- Lower half of an airtight ball joint, between a suction cup and a robot's foot.
- Datum: the ball's centre, z upward.
- Ball: 12 mm across, with a 3 mm vacuum bore that opens in a 4 mm flat at its lowest point. It tilts 15° any way.
- Cup: G1/8 female thread, 8 deep, its top face at z −8.
- Cap: holds the ball from above. It has an M16 × 1 female thread 6 long and comes to rest on the socket's top face at z 0.
- O-ring 7 × 1.5 under the ball, for sealing and some friction.
- Push up to 400 N; pull goes into the cap.
- Seven a year, used in damp air.

This is a concentric part with threads outside and a seat inside, so I turn it from 6061. Seat and cap thread are cut in one chucking to stay true to each other. Black anodising gives the seat a harder skin.

The seat has a radius of 6.03 mm, 0.03 more than the ball. The cap stops on the top face, so tightening it cannot clamp the ball. The seat is a band between radii of 5 and 6.03 mm: 400 N over 36 mm² is 11 MPa.

Below it a 10 mm recess holds the O-ring, which the ball squeezes by 0.23 mm, about 15%. Tilted by 15°, the edge of the ball's flat still stays inside the sealing line.

A 5 mm bore carries the vacuum. A hexagon broached in its lower end takes a key.

The model, in build123d:

```python
"""Ball socket."""

import math
from typing import NamedTuple
from build123d import *

class Thread(NamedTuple):
    d: float
    pitch: float
    core: float  # tap drill


M16_FINE = Thread(16, 1, 15)
G_EIGHTH = Thread(9.728, 0.907, 8.8)  # ISO 228 G1/8
CUP_H = 17
BALL_Z = 25
SEAT_R = 6.03
SEAL_ID, SEAL_CORD, SEAL_FLOOR = 7, 1.5, -5.7
SEAL_R = SEAL_ID / 2 + SEAL_CORD
SOCKET_BORE, SOCKET_BASE, SOCKET_TIP, SOCKET_NOSE = 5, CUP_H - BALL_Z, CUP_H - BALL_Z - 7, (7.4, -2)
G_RELIEF = (4.2, 2)
SOCKET_OUTSIDE = [(G_EIGHTH.d / 2 - 0.6, SOCKET_TIP), (G_EIGHTH.d / 2, SOCKET_TIP + 0.6), (G_EIGHTH.d / 2, SOCKET_BASE - G_RELIEF[1]),
                  (G_RELIEF[0], SOCKET_BASE - G_RELIEF[1]), (G_RELIEF[0], SOCKET_BASE), (M16_FINE.d / 2 - 0.6, SOCKET_BASE),
                  (M16_FINE.d / 2, SOCKET_BASE + 0.6), (M16_FINE.d / 2, SOCKET_NOSE[1] - 0.6), SOCKET_NOSE, (SOCKET_NOSE[0], 0)]
SOCKET_INSIDE = [(SEAT_R, 0), (SEAL_R, -math.sqrt(SEAT_R ** 2 - SEAL_R ** 2), SEAT_R), (SEAL_R, SEAL_FLOOR), (SOCKET_BORE / 2, SEAL_FLOOR)]
SOCKET_KEY_DEPTH = 5


def outline(points, plane=Plane.XY):
    """A closed sketch through points; a third number is the radius of the arc that arrives there (clockwise if positive)."""
    with BuildSketch(plane) as sketch:
        with BuildLine():
            for a, b in zip(points, points[1:] + points[:1]):
                RadiusArc(a[:2], b[:2], b[2]) if len(b) > 2 else Line(a[:2], b[:2])
        make_face()
    return sketch.sketch


def turn(points, bore=0.0, mode=Mode.ADD):
    """Revolves a run of (radius, z) about z, closed along the bore."""
    ends = [(bore / 2, p[1]) for p in (points[-1], points[0]) if p[0] != bore / 2]
    revolve(outline(points + ends, Plane.XZ), Axis.Z, mode=mode)


def hexagon(flats, z0, z1, mode=Mode.ADD):
    corners = [(flats / math.sqrt(3) * math.cos(k * math.pi / 3), flats / math.sqrt(3) * math.sin(k * math.pi / 3)) for k in range(6)]
    extrude(outline(corners, Plane.XY.offset(z0)), z1 - z0, mode=mode)


with BuildPart() as socket:
    turn(SOCKET_OUTSIDE, SOCKET_BORE)
    turn(SOCKET_INSIDE, mode=Mode.SUBTRACT)
    hexagon(SOCKET_BORE, SOCKET_TIP, SOCKET_TIP + SOCKET_KEY_DEPTH, Mode.SUBTRACT)

result = socket.part
```
